A folding drone needs a beam from its body to a pair of motors. Datum: the fold pivot, with x toward the rotor axis at 312 mm.

- Pivot: an 8 mm vertical post. Open, an M4 screw at x = 74 locks the beam.
- Two aluminium blocks are bonded inside. The root block, from x = -12 to 79, turns on the post with its 8 mm bore and takes the lock screw's clamping force; the tip block, 8 mm thick at x = 277, takes that of the pod's bolts. Both leave room for the wires.
- The body's plates are 40 mm apart, with a 3 mm wear pad above and below the beam.
- A 6 mm stop post stands 31.2 mm from the pivot, 29.8 degrees off the open beam. After 121.4 degrees of folding, the same post must stop the tail.
- Six 3 mm motor wires run inside and turn out sideways behind the pivot, away from the post.
- Motor pod: two M3 bolts at x = 277, 7 mm either side. Keep clear beyond x = 300, where the wires turn in.
- Load: 64 N upward at the rotor axis; stiffness matters most.
- 400 a year, at low cost.

The plates and pads leave 34 mm of height, so I use all of it: a drawn 6061 box, 24 × 34 mm with a 0.8 mm wall. At the lock screw the load bends it with 64 × 0.238 = 15.2 N m. With the 4.5 mm hole taken out that is about 20 MPa, and beyond the screw the beam itself sags under 0.3 mm. It weighs about 80 g. Carbon box would be lighter, but dearer.

The box is no usual stock size and must be drawn to order; each beam then needs only a saw and a drilling jig. But 400 beams take only about 130 m a year, or 32 kg, and must bear the cost of the die and the mill's least order: low cost is not shown until a mill has quoted. The outer end stops at 297 mm, short of the wires. The tail is cut at 30 degrees. Its long side reaches 31 mm behind the pivot, past the 27 mm where the folded beam meets the stop post. The short side reaches only 17 mm, and there the wires turn out.

The pivot hole is 8.5 mm, clear of the post: the root block's bore guides the beam. The 0.8 mm walls alone would crush under the screws, so both blocks must be in before any screw is tightened. A 12 mm hole crosses both side walls at x = 260.

The model, in CadQuery:

```python
"""Rear arm."""

import math

import cadquery as cq

CLEAR = {3: 3.4, 4: 4.5}  # clearance holes, by thread
SIDES = (-1, 1)
ARM_LENGTH = {-1: 254, 1: 312}  # pivot to rotor: front, rear
LOCK_AT = {-1: 46, 1: 74}  # pivot to lock screw
ARM_W, ARM_H, ARM_WALL, ARM_SHORT = 24, 34, 0.8, 15
ARM_TAIL = 24
TAIL_MITRE = 30
PIVOT_D = 8
TIP_AT = -35
TIP_BOLTS = [(TIP_AT, s * 7) for s in SIDES]

end = 1

length = ARM_LENGTH[end]
tube_length = 2 * ARM_TAIL + length - ARM_SHORT
tube = cq.Workplane("YZ", origin=(-2 * ARM_TAIL, 0, 0))
bore = tube.rect(ARM_W - 2 * ARM_WALL, ARM_H - 2 * ARM_WALL).extrude(tube_length)

mitre = math.radians(TAIL_MITRE)
tail_plane = cq.Plane(
    origin=(-ARM_TAIL, 0, 0),
    xDir=(0, 0, 1),
    normal=(math.cos(mitre), -math.sin(mitre), 0),
)
tail_waste = cq.Workplane(tail_plane).rect(2 * ARM_H, 2 * ARM_H).extrude(-2 * ARM_TAIL)

beam = (
    cq.Workplane("YZ", origin=(-2 * ARM_TAIL, 0, 0))
    .rect(ARM_W, ARM_H)
    .extrude(tube_length)
    .edges("|X")
    .fillet(ARM_WALL)
    .cut(bore)
    .cut(tail_waste)
)

# holes down through the top and bottom walls
beam = (
    beam.copyWorkplane(cq.Workplane("XY", origin=(0, 0, ARM_H / 2)))
    .pushPoints([(0, 0)])
    .hole(PIVOT_D + 0.5)
    .pushPoints([(LOCK_AT[end], 0)])
    .hole(CLEAR[4])
    .pushPoints([(length + x, y) for x, y in TIP_BOLTS])
    .hole(CLEAR[3])
)

# hole across the side walls
beam = (
    beam.copyWorkplane(cq.Workplane("XZ", origin=(0, -ARM_W / 2, 0)))
    .pushPoints([(length - 52, 0)])
    .hole(12)
)

result = beam
```
